- Turns the hollow input shaft of the reducer that rolls a welding robot's forearm. Cables run through that shaft, in a fixed tube.
- Datum: the free end of the shaft.
- Shaft: 44 mm across, 22 mm long up to a 50 mm shoulder. A key 3 mm wide and 8 mm long, centred 16.5 mm from the end, stands 1.2 mm proud. A flat for a set screw lies 90° from it.
- Driving pinion: 33 teeth, module 1, 20°, 14 mm wide, on an axis 44 mm away. It overlaps the shaft's first 12 mm.
- Ratio 5:3. Peak 3.2 N m, reversing, up to 3,500 rpm, in grease.
- The chamber is 124 mm across, with a wall 6 mm beyond the shaft's end.
- One per robot, 800 a year.

Fifty-five teeth give the ratio and the 44 mm centre distance. The tooth force is small, 3.2 ÷ 0.0275 = 116 N, so 11 mm of face width is ample. The 44 mm bore is what shapes the gear: little metal is left round it.

The teeth sit at the free end. Behind them an 11 mm hub, 52.2 mm across, runs to the shaft's shoulder. It is just smaller than the tooth roots at 52.5 mm, so the hob runs out over it. The hub's wall is 4.1 mm, too thin for screws along the axis, so the key drives through a 3 mm keyway cut 1.4 mm deep. That leaves 2.7 mm over it. One M4 set screw on the flat only stops the gear from sliding.

It is 16MnCr5, turned, keyed, hobbed and case hardened to 58 HRC, with the bore ground afterwards.

CAD program (build123d, mm):

```python
"""J4 gear."""

import math
from typing import NamedTuple
from build123d import *

def top(z, x=0, y=0):
    return Plane((x, y, z), (1, 0, 0), (0, 0, 1))


def far(y, x=0, z=0):
    return Plane((x, y, z), (1, 0, 0), (0, 1, 0))


def polar(r, angle):
    return r * math.cos(math.radians(angle)), r * math.sin(math.radians(angle))


def rect(x0, x1, y0, y1, r=0):
    return [(x0, y0, r), (x1, y0, r), (x1, y1, r), (x0, y1, r)]


THREAD = {3: (0.5, 2.5, 3.4, 5.5, 2.5), 4: (0.7, 3.3, 4.5, 7, 3), 5: (0.8, 4.2, 5.5, 8.5, 4), 6: (1, 5, 6.6, 10, 5), 8: (1.25, 6.8, 9, 13, 6),
          10: (1.5, 8.5, 11, 16, 8), 12: (1.75, 10.2, 13.5, 18, 10), 14: (2, 12, 15.5, 21, 12), 16: (2, 14, 18, 24, 14)}
CENTRE = [(0, 0)]


class Bolts(NamedTuple):
    """A set of screws. The plane is the tapped piece's face and looks toward the heads, which lie one grip above it."""
    size: int
    length: float
    grip: float
    points: list
    plane: Plane = Plane.XY
    through: float = 0  # thickness of a wall that is tapped right through

    def on(self, plane):
        return self._replace(plane=plane)

    @property
    def thread_depth(self):
        return self.through or self.length - self.grip + 2 * THREAD[self.size][0]

    @property
    def drill_depth(self):
        return self.through or self.thread_depth + 2 * THREAD[self.size][0]


J4_MODULE = 1
J4_TEETH = (33, 55)
BACKLASH = 0.06
KEY_W = 3
KEY_WAY = 1.4
J4_GEAR = dict(outside=[(28.5, 0), (28.5, 11), (26.1, 11), (26.1, 22)], inside=[(22, 0), (22, 21.5), (22.5, 22)], teeth=(0, 11))
J4_HUB = 16.5  # key and set screw, from the gear's face
J4_GEAR_GRUB = Bolts(4, 5, 0, CENTRE, far(26.5, 0, J4_HUB))
CUT = Mode.SUBTRACT


def outline(corners):
    """A face in XY through corners (x, y) or (x, y, radius)."""
    points, arcs = [Vector(*c[:2]) for c in corners], []
    for k, corner in enumerate(corners):
        p, r = points[k], corner[2] if len(corner) > 2 else 0
        a, b = (points[k - 1] - p).normalized(), (points[(k + 1) % len(points)] - p).normalized()
        half = math.radians(a.get_angle(b)) / 2
        arcs.append((p + a * (r / math.tan(half)), p + (a + b).normalized() * (r / math.sin(half) - r), p + b * (r / math.tan(half))) if r else (p,))
    edges = []
    for before, arc in zip(arcs[-1:] + arcs, arcs):
        if (arc[0] - before[-1]).length > 1e-6:
            edges.append(Edge.make_line(before[-1], arc[0]))
        if len(arc) == 3:
            edges.append(Edge.make_three_point_arc(*arc))
    face = Face(Wire(edges))
    return face if face.normal_at().Z > 0 else -face


def prism(plane, corners, height, draft=0, edge=0):
    """The outline drawn out from its plane (backward if negative), narrowing by the draft, its far edge rounded."""
    face, way = plane * outline(corners), plane.z_dir * height
    solid = Solid.extrude_taper(face if height > 0 else -face, way, draft) if draft else Solid.extrude(face, way)
    return solid.fillet(edge, solid.faces().sort_by(Axis(plane.origin, way))[-1].edges()) if edge else solid


def rods(plane, points, d, start, end):
    return [Solid.make_cylinder(d / 2, end - start, Plane(plane.from_local_coords((x, y, start)), plane.x_dir, plane.z_dir)) for x, y in points]


def turned(shape):
    """A turned body from its outside and its bore, both listed with z rising."""
    outside = shape["outside"]
    inside = shape.get("inside") or [(0, outside[0][1]), (0, outside[-1][1])]
    revolve(Plane.XZ * outline(outside + inside[::-1]), Axis.Z)


def toothed(module, teeth, start, end):
    """Cuts involute teeth of 20 degrees, the first on +x."""
    pitch = module * teeth / 2
    base, tip, root = pitch * math.cos(math.radians(20)), pitch + module + 0.2, pitch - 1.25 * module

    def half_gap(r):
        roll = lambda q: math.tan(math.acos(min(base / q, 1))) - math.acos(min(base / q, 1))
        return math.degrees((math.pi * module / 2 + BACKLASH) / (2 * pitch) + roll(r) - roll(pitch))

    left, right = ([polar(r, 180 / teeth + side * half_gap(r)) for r in (root, pitch, tip)] for side in (-1, 1))
    gap = Face(Wire([Edge.make_three_point_arc(*left), Edge.make_line(left[2], right[2]), Edge.make_three_point_arc(*right), Edge.make_line(right[0], left[0])]))
    add([Pos(0, 0, start) * Rot(0, 0, 360 * k / teeth) * Solid.extrude(gap, (0, 0, end - start)) for k in range(teeth)], mode=CUT)


def grub_hole(b):
    add(rods(b.plane, b.points, b.size, -b.length - 2, 8), mode=CUT)


def keyway(r, length):
    add(prism(top(0), rect(0, r + KEY_WAY, -KEY_W / 2, KEY_W / 2), length), mode=CUT)


with BuildPart() as part:
    turned(J4_GEAR)
    toothed(J4_MODULE, J4_TEETH[1], *J4_GEAR["teeth"])
    keyway(J4_GEAR["inside"][0][0], J4_GEAR["inside"][-1][1])
    grub_hole(J4_GEAR_GRUB)

result = part.part
```
